Between the two rails of a solar cleaning robot, 324 mm apart, this part houses a 3.9 kg battery of 150 × 220 × 70 mm, a 130 × 200 mm circuit board and a 90 × 60 × 26 mm charger, and a separate lid 28 mm high closes it over 460 × 346 mm. M5 threads in the rails, 184 mm to either side of the middle, carry it, and their faces are the datum; a drive tube turns along the middle with its top 56.5 mm below them. Twelve sealed fittings with threads of 6.35 to 20 mm bring in leads and switch, a lamp and an antenna with M12 studs stand beside the lid on a button plate 60 mm wide, which two M5 screws hold through the tray to one rail, and the whole has to reach IP65 outdoors; 600 a year.

At 600 a year a mould for a tray this large does not pay, so it is laser cut and folded from 1.5 mm 5052 and powder coated.

The tray is 400 × 314 mm and hangs 52.5 mm below the thread faces. The 70 mm battery stands up into the lid. Only 4 mm remain above the turning tube, so the floor's sag under the battery is to be tested.

The side flanges lie on the rails and take the screws. The end flanges run on as decks, which give lamp and antenna a place outside the lid, and the lid's seal a flat seat all round.

All twelve fittings sit in the upright end walls, where water does not stand. The corners are folded close and filled with sealant, which avoids welding thin sheet. Board, battery and charger fasten to press-in pillars and studs, so no screw passes through the floor.

The end wall with the switch has one more hole, of 12.2 mm at y = 20, z = 137, for an M12 membrane vent of at least IP65, which the deck shelters. Without it, the air shut inside could gain 101 × 40 / 293 = 14 kPa between 20 and 60 °C, or 1.7 kN on the floor, which would bulge toward the tube; when rain cooled the box, it would suck water at the seals.

CAD program (CadQuery, mm):

```python
"""Control box. A folded tray whose corners are sealed; its end flanges are the decks, and its side flanges lie on the rails.

The solid's x counts from the lid's middle and y from the middle between the rails; the thread faces are at z = 162.5.
Places along x in the constants are the robot's, where the lid's middle is at LID_X.
"""

import cadquery as cq

TOP = 164
RAIL_END = 1085
SHEET = 1.5
NUT_Y = 184
LID_X = 775
LID_L = 460
DECK_Y = 192
BOX_L = 400
BOX_W = 314
BOX_FLOOR = 110
LID_SCREWS, BOX_SCREWS, BUTTON_SCREWS = (570, 780, 990), (662, 892), (1036, 1074)
LAMP, ANTENNA = (1040, -146), (1072, -146)
BATTERY_AT = (700, -20)
STRAP_ASIDE = 60
STRAP_FOOT = 90
STRAP_YS = [BATTERY_AT[1] + s * STRAP_ASIDE for s in (-1, 1)]
BOARD_AT = (877, -40)
BOARD_HOLES = [(x, y) for x in (-60, 60) for y in (-95, 0, 95)]
CHARGER, CHARGER_AT = (90, 60, 26), (860, 110)
CONNECTORS = {"Motor": 20, "Signal": 8, "Antenna": 6.35}  # thread
INLET_Z = 137
WALL_FITTING_D = 12
INLETS = {"Travel motor": (-1, 60, "Motor"), "Lock": (-1, 100, "Signal"), "Far sensor": (-1, 120, "Signal"), "Dock sensor": (-1, 140, "Signal"), "Main switch": (-1, -45, None), "Vent": (-1, 20, None),
          "Brush motor": (1, 128, "Motor"), "Charger": (1, 85, None), "Antenna": (1, -25, "Antenna"), "Start button": (1, -55, "Signal"), "Stop button": (1, -78, "Signal"),
          "Lamp": (1, -101, "Signal"), "Near sensor": (1, -124, "Signal")}  # end of the box, y, connector

STRAP_STUDS = [(BATTERY_AT[0] + s * STRAP_FOOT, y) for y in STRAP_YS for s in (1, -1)]
CHARGER_STUDS = [(CHARGER_AT[0] + s * (CHARGER[0] / 2 + 7), CHARGER_AT[1]) for s in (1, -1)]
BOARD_POSTS = [(BOARD_AT[0] + x, BOARD_AT[1] + y) for x, y in BOARD_HOLES]


def both_rails(xs):
    return [(x, s * NUT_Y) for x in xs for s in (1, -1)]


x, y, t, bend, under = BOX_L / 2, BOX_W / 2, SHEET, 2 * SHEET, TOP - SHEET
x1 = RAIL_END - LID_X


def strip(plane, wall, edge):
    """The section of the folded sheet, bent to an inside radius of t, with its walls at +-wall and its flanges out to +-edge."""
    return (
        cq.Workplane(plane)
        .moveTo(0, BOX_FLOOR)
        .hLineTo(wall - bend)
        .tangentArcPoint((bend, bend))
        .vLineTo(under - t)
        .tangentArcPoint((t, t))
        .hLineTo(edge)
        .vLineTo(TOP)
        .hLineTo(wall + t)
        .tangentArcPoint((-bend, -bend))
        .vLineTo(BOX_FLOOR + bend)
        .tangentArcPoint((-t, -t))
        .hLineTo(0)
        .mirrorY()
    )


def discs(d, points, z):
    """Discs as thick as the sheet, standing on z at the robot's places."""
    return cq.Workplane("XY", origin=(-LID_X, 0, z)).pushPoints(points).circle(d / 2).extrude(t)


box = strip("YZ", y, DECK_Y).extrude(x - bend, both=True)
box = box.union(strip("XZ", x, x1).extrude(y - bend, both=True))

side_flanges = (
    cq.Workplane("XY", origin=(0, 0, under))
    .pushPoints([((x1 - LID_L / 2) / 2, s * (y + bend + DECK_Y) / 2) for s in (1, -1)])
    .rect(x1 + LID_L / 2, DECK_Y - y - bend)
    .extrude(t)
)
decks = (
    cq.Workplane("XY", origin=(0, 0, under))
    .pushPoints([(s * (x + bend + x1) / 2, 0) for s in (1, -1)])
    .rect(x1 - x - bend, 2 * (y + bend - 0.4))
    .extrude(t)
)
box = box.union(side_flanges).union(decks)

# the end walls reach into the corners
wall_z = BOX_FLOOR + bend + t
wall_h = under - bend - wall_z
end_walls = cq.Workplane("XY", origin=(0, 0, wall_z)).rarray(2 * x - t, 1, 2, 1).rect(t, 2 * (y - t)).extrude(wall_h)
side_walls = cq.Workplane("XY", origin=(0, 0, wall_z)).rarray(1, 2 * y - t, 1, 2).rect(2 * (x - t - 0.4), t).extrude(wall_h)
box = box.union(end_walls).union(side_walls)

box = box.union(discs(26, both_rails(BOX_SCREWS), under))

box = (
    box.cut(discs(5.5, both_rails(LID_SCREWS + BOX_SCREWS) + [(p, -NUT_Y) for p in BUTTON_SCREWS], under))
    .cut(discs(12.2, [LAMP, ANTENNA], under))
    .cut(discs(5, STRAP_STUDS + CHARGER_STUDS, BOX_FLOOR))
    .cut(discs(4.2, BOARD_POSTS, BOX_FLOOR))
)
for end, at, kind in INLETS.values():
    d = round(CONNECTORS[kind] if kind else WALL_FITTING_D, 1) + 0.2
    box = box.cut(cq.Workplane("YZ", origin=(end * x, 0, 0)).moveTo(at, INLET_Z).circle(d / 2).extrude(-end * t))

result = box
```
